- Holds the right shoulder drive of a worn lifting frame on the back frame's ear, and stops the lifting arm at both ends of its swing.
- Datum: drive axis and output face; x back, y down, z outward. Angles from straight back, up positive.
- Drive: 70 mm pilot, seated at z 6; M4 at radius 41, at -30, 34, 90, 150, 210 and 266°.
- Ear: face at z -9, x 59 to 80; M6 at x 69.5, y ±29; 5 mm dowels at y ±16.5.
- Arm: hub radius 28, z 0 to -6; its root is 34 wide at the axis, narrows outward by 1.5° a side, and rises forward, 68° above level. It swings 45° down and 32° up from there, and must be caught softly just beyond.
- A 3 mm sensor lead crosses from the wearer's side at x 54.
- Stop sleeves: polyurethane, 7.8 mm bore, 14 outside, 8 long.
- Inner cover: a 3.6 mm peg, 3 long, enters each stop's end at z -9.
- Load: 245 N down, 257 mm ahead of the axis; 70 N m drive peak against the stops.
- 200 a year.

The load hangs 257 + 69.5 = 326 mm ahead of the ear's fixings, so the joint sees 245 × 0.326 = 80 N m. Two dowels 33 mm apart take it with 2.4 kN each, or 124 MPa in a 5 mm pin. The M6 screws only clamp.

I mill the plate from 7075, with pilot, dowel holes and stops in one set-up, since the arm's end positions depend on all three. The ring is 5 mm thick, and a pad behind it reaches in to the ear, 15 mm thick in all. A slot at x 54 passes the sensor lead. The two strips beside it carry about 15 MPa.

The stops are two 8 mm posts left standing on the plate, one above and behind the axis, one ahead of it, each for a polyurethane sleeve. The arm's flank meets the front one with 17 + 7 = 24 mm, square to the flank, between the axis and the post's middle, so it pushes √(42² − 24²) = 34.5 mm out from the axis. The drive's peak presses there with 70 / 0.0345 = 2.0 kN, 4 mm from the post's root: 161 MPa. A small hole in each post's end locates the inner cover.

The part in OpenSCAD (millimetres):

```openscad
// Shoulder plate right.

$fn = 192;

SHOULDER_CLOCK = 30;  // the drive's leads point back and this far down
CLEAR_4 = 4.5;
CLEAR_6 = 6.6;
COUNTERBORE_6 = 11;
SUNK_HEAD = 2.24;
EASY = 0.05;
LEAD = 0.3;
NOSE_D = 70;
MOUNT_Z = 6;
MOUNT_R = 41;
MOUNT_ANGLES = [0, 64, 120, 180, 240, 296];
PLATE_Z = 1;  // the ring that a drive is bolted to
PLATE_R = 47.5;
STOP_R = 42;
TAIL_X = 80;
TAIL_HALF = 40;
TAIL_R = 14;
PAD_X = 59;
PAD_Z = -9;
PAD_R = 4;
TAIL_ROW = 69.5;
TAIL_BOLT_Y = 29;
TAIL_DOWEL_Y = 16.5;
TAIL_CABLE_X = 54;
TAIL_WINDOW = [13, 21];  // in the pad, between the dowels
STOP_POSTS = [[46, 49], [STOP_R, 191.5]];
STOP_POST_D = 8;
STOP_PEG = [4, 4];
eps = 0.01;

function polar(radius, angle) = [radius * cos(angle), radius * sin(angle)];

// A belt laid round circles (x, y, r).
module outline(circles) {
    hull()
        for (c = circles)
            translate([c[0], c[1]])
                circle(r = c[2]);
}

// The pad's outline: small corners towards the ring, large ones at the tail.
module pad_outline() {
    hull()
        for (side = [-1, 1]) {
            translate([PAD_X + PAD_R, side * (TAIL_HALF - PAD_R)])
                circle(r = PAD_R);
            translate([TAIL_X - TAIL_R, side * (TAIL_HALF - TAIL_R)])
                intersection() {
                    circle(r = TAIL_R);
                    translate([0, -TAIL_R - 1])
                        square([TAIL_R + 1, 2 * TAIL_R + 2]);
                }
        }
}

// A through hole down from z = 0, with a chamfered mouth.
module hole(d, depth, lead = LEAD) {
    rotate_extrude()
        polygon([
            [0, eps],
            [d / 2 + lead, eps],
            [d / 2 + lead, 0],
            [d / 2, -lead],
            [d / 2, -depth - eps],
            [0, -depth - eps]
        ]);
}

// Seat and clearance for an ISO 10642 M4 screw, down from z = 0.
module sunk_hole(depth) {
    hole(CLEAR_4, depth, (SUNK_HEAD * 4 - CLEAR_4) / 2);
}

// What a drive needs cut into the plate: the pilot's bore, and six countersunk holes.
module drive_seat(start) {
    translate([0, 0, MOUNT_Z])
        hole(NOSE_D, MOUNT_Z - PLATE_Z);
    translate([0, 0, PLATE_Z])
        rotate([180, 0, 0])
            for (angle = MOUNT_ANGLES)
                translate(polar(MOUNT_R, start + angle))
                    sunk_hole(MOUNT_Z - PLATE_Z);
}

// A ring for the drive, two posts that stop the arm, and a pad that is bolted to the back frame's ear
module shoulder_plate_left() {
    difference() {
        union() {
            translate([0, 0, PLATE_Z])
                linear_extrude(MOUNT_Z - PLATE_Z)
                    outline([
                        [0, 0, PLATE_R],
                        [TAIL_X - TAIL_R, TAIL_R - TAIL_HALF, TAIL_R],
                        [TAIL_X - TAIL_R, TAIL_HALF - TAIL_R, TAIL_R]
                    ]);
            translate([0, 0, PAD_Z])
                linear_extrude(PLATE_Z - PAD_Z + eps)
                    pad_outline();
            for (at = STOP_POSTS)
                translate([each polar(at[0], at[1]), PAD_Z])
                    cylinder(d = STOP_POST_D, h = PLATE_Z - PAD_Z + eps);
        }

        for (at = STOP_POSTS)
            translate([each polar(at[0], at[1]), PAD_Z - eps])
                cylinder(d = STOP_PEG[0], h = STOP_PEG[1] + 1 + eps);

        drive_seat(SHOULDER_CLOCK);

        for (y = [TAIL_BOLT_Y, -TAIL_BOLT_Y])
            translate([TAIL_ROW, y, 0]) {
                translate([0, 0, PAD_Z - eps])
                    cylinder(d = CLEAR_6, h = MOUNT_Z - PAD_Z + 2 * eps);
                translate([0, 0, MOUNT_Z - 6.5])
                    cylinder(d = COUNTERBORE_6, h = 6.5 + eps);
            }

        // window for the encoder's lead
        translate([TAIL_CABLE_X, 0, PLATE_Z - eps])
            linear_extrude(MOUNT_Z - PLATE_Z + 2 * eps)
                outline([for (side = [-1, 1]) [0, side * (36 - 9) / 2, 9 / 2]]);

        translate([TAIL_ROW, 0, PAD_Z - eps])
            linear_extrude(MOUNT_Z - PAD_Z + 2 * eps)
                offset(r = 4.5)
                    square([TAIL_WINDOW[0] - 2 * 4.5, TAIL_WINDOW[1] - 2 * 4.5], center = true);

        for (y = [TAIL_DOWEL_Y, -TAIL_DOWEL_Y])
            translate([TAIL_ROW, y, PAD_Z])
                rotate([180, 0, 0])
                    hole(5 + EASY, MOUNT_Z - PAD_Z);
    }
}

mirror([0, 1, 0])
    shoulder_plate_left();
```
